Two of these rods carry the load of a guided pneumatic cylinder with 30 mm stroke, so 8,000 are needed a year. With the slide retracted, and measured from the rod's front end, a yoke pocket 10.1 × 12.1 mm covers the first 2 mm and an M6 screw enters 8.4 mm; a sealed 12 mm ball bush lies from 4.5 to 32.5 mm, a plain 12 mm bush from 33.5 to 41.5 mm, and the housing's rear face, which the rod may not pass, is at 75 mm. Extending moves both bushes 30 mm further along the rod, where they carry 206 N and 155 N; at each stop the rod overruns by up to 0.9 mm, to the rear when retracted and to the front when extended.

Balls run directly on the rod, so it is 100Cr6, induction hardened to 61 HRC and ground to 12 mm h6. The core stays soft for the thread, and the first 3 mm at the yoke for the flats.

The length is bounded on both sides. At full stroke with the overrun the plain bush reaches to 72.4 mm, of which the last 0.2 mm is its own chamfer, while the rear face less the overrun allows 74.1 mm. A 73 mm rod with a 0.8 mm lead-in chamfer has its full diameter to 72.2 mm, which is just enough, and stays inside the housing.

Two flats, 10 mm apart, keep the rod from turning in the yoke while its screw is tightened. They are 3 mm long, so even with the overrun the ball bush, then starting at 3.6 mm, never reaches them. The M6 hole has 9 mm of full thread for the 8.4 mm of screw.

CAD program (CadQuery, mm):

```python
"""Guide rod: z runs from its rear end to its front end, the brief's datum, at z = 73."""

import math
import cadquery as cq

EDGE_BREAK = 0.3
DRILL_POINT = 140  # degrees, carbide drills
CORE, PITCH = {5: 4.2, 6: 5}, {5: 0.8, 6: 1}  # tap drills and pitches of M5 and M6
THREAD_SINK = 0.2  # countersink beyond a thread's crest
TAP_LEAD, TAP_ROOM = 2.5, 1.5  # pitches: a blind hole is tapped past its full thread by the tap's lead
GUIDE_SCREW = 6
GUIDE_D, GUIDE_FIT, GUIDE_FLATS = 12, 0.005, 10  # h6
GUIDE_L, GUIDE_LEAD_IN = 73, 0.8  # retracted, it ends 2 inside the housing's rear face, and still 1.1 at the overrun
FLATS_L = 3
ROD_THREAD_L = 9


def point_length(d):
    return d / 2 / math.tan(math.radians(DRILL_POINT / 2))


def tap_depth(thread, full_length):
    return full_length + TAP_LEAD * PITCH[thread]


def core_depth(thread, full_length):
    return tap_depth(thread, full_length) + TAP_ROOM * PITCH[thread]


def tapped(thread, full_length):
    """A blind tapped hole with its countersink, from z = 0 down."""
    core = CORE[thread]
    tap_end, core_end = tap_depth(thread, full_length), core_depth(thread, full_length)
    return (
        cq.Workplane("XZ")
        .polyline([
            (0, 0),
            (thread / 2 + THREAD_SINK, 0),
            (thread / 2, -THREAD_SINK),
            (thread / 2, -tap_end),
            (core / 2, -tap_end),
            (core / 2, -core_end),
            (0, -core_end - point_length(core)),
        ])
        .close()
        .revolve(360, (0, 0), (0, 1))
    )


def yoke_end(screw, flats, d):
    """What a rod loses at the yoke: its tapped hole and two flats, from z = 0 down."""
    x = (flats + d) / 2
    return (
        cq.Workplane("XY")
        .pushPoints([(-x, 0), (x, 0)])
        .rect(d, 2 * d)
        .extrude(-FLATS_L)
        .union(tapped(screw, ROD_THREAD_L))
    )


rod = (
    cq.Workplane("XY")
    .circle((GUIDE_D - GUIDE_FIT) / 2)
    .extrude(GUIDE_L)
    .faces("<Z").edges().chamfer(GUIDE_LEAD_IN)  # enters the ball bush's seals and balls, then the plain bush
    .faces(">Z").edges().chamfer(EDGE_BREAK)
    .cut(yoke_end(GUIDE_SCREW, GUIDE_FLATS, GUIDE_D).translate((0, 0, GUIDE_L)))
)

result = rod
```
